This disc turns a stream of spray liquid into droplets by spinning, and its speed sets their size. Heights are from the end face of the motor's shaft, which points down.

The shaft is 5 mm across with a flat that leaves 4.5 mm, 8 mm long, and has an M3 thread in its end. Six jets, on a 9.5 mm radius, let the liquid fall from a fixed cover whose underside is at 6.5 mm. The cover's outer rim, 95 mm across, ends at 1 mm, and the droplets must leave below it.

Speed is up to 16,000 rpm and flow up to 1.5 litres a minute. The disc is taken off often for cleaning, in the field, with one driver. It meets water-based farm chemicals from -10 to 40 degrees C. Count on 4,000 a year.

At 16,000 rpm balance matters most, so the disc is moulded in acetal with its gate in the middle. It then shrinks evenly all round, and the hole for the M3 screw removes the gate.

It is 90 mm across and 3 mm thick, with its upper face level with the shaft's end, 1 mm below the cover's rim. The edge runs at 75 m/s. That stresses the middle to about 7 MPa round the hole, far below acetal's strength. Flinging 1.5 litres a minute off the edge takes 0.085 N m, which a flat in the bore passes on.

The hub is 10 mm across and 5.5 mm high, so it clears the cover by 1 mm and stays inside the ring of jets. The liquid lands on plain surface, then enters 24 radial grooves, 2 mm wide and 0.6 mm deep, which split it evenly and run out over the edge. One screw frees the disc.

The model, in build123d:

```python
"""Atomiser disc. Z points up, and the end face of the motor's shaft is at z = -249."""

from build123d import *

CLEAR = {3: 3.4, 4: 4.5, 5: 5.5, 6: 6.6}
ATOMISER_SHAFT_D = 5
DISC_D, DISC_Z, DISC_HUB_TOP, DISC_GROOVES = 90, (-252, -249), -243.5, 24
Z = Vector(0, 0, 1)


def rod(d, at, along, length):
    return Solid.make_cylinder(d / 2, length, Plane(origin=Vector(at), z_dir=Vector(along)))


def drill(d, at, along, depth):
    add(rod(d, at, along, depth), mode=Mode.SUBTRACT)


def block(x0, x1, y0, y1, z0, z1):
    return Solid.make_box(abs(x1 - x0), abs(y1 - y0), abs(z1 - z0), Plane((min(x0, x1), min(y0, y1), min(z0, z1))))


def outline(points, radius=0):
    """A sketch through points; a third number rounds that corner, radius rounds the others."""
    with BuildSketch() as sketch:
        turn = sum(a[0] * b[1] - b[0] * a[1] for a, b in zip(points, [*points[1:], points[0]]))
        Polygon(*[p[:2] for p in points[::1 if turn > 0 else -1]], align=None)
        for p in points:
            if r := p[2] if len(p) > 2 else radius:
                fillet(sketch.vertices().sort_by_distance((*p[:2], 0))[0], r)
    return sketch.sketch


def turn(points, mode=Mode.ADD):
    """Revolves (diameter, z) points about Z."""
    revolve(Plane.XZ * outline([(p[0] / 2, *p[1:]) for p in points]), Axis.Z, mode=mode)


DISC_PROFILE = [(DISC_D - 4, DISC_Z[0]), (DISC_D, DISC_Z[1] - 2), (DISC_D - 0.1, DISC_Z[1]), (10.4, DISC_Z[1], 1), (10, DISC_HUB_TOP)]
DISC_FLOOR, DISC_GROOVE = DISC_Z[1], (14, 2, 0.6)  # groove: from radius, wide, deep
DISC_HOLE = (CLEAR[3], (0, 0, DISC_Z[0]), Z, DISC_FLOOR - DISC_Z[0] + 0.5)


def flatted(d, length):
    """The disc's seat on its shaft."""
    return rod(d, (0, 0, DISC_FLOOR), Z, length) & block(-d, d / 2 - 0.5, -d, d, DISC_FLOOR, 0)


drilled = True

start, wide, deep = DISC_GROOVE
with BuildPart() as disc:
    turn([(0, DISC_Z[0]), *DISC_PROFILE, (0, DISC_HUB_TOP)])
    add(flatted(ATOMISER_SHAFT_D + 0.05, 20), mode=Mode.SUBTRACT)
    if drilled:
        drill(*DISC_HOLE)
    with BuildSketch(Plane.XY.offset(DISC_Z[1])):
        with PolarLocations(start + DISC_D / 4, DISC_GROOVES):
            SlotCenterToCenter(DISC_D / 2, wide)
    extrude(amount=-deep, mode=Mode.SUBTRACT)

result = disc.part
```
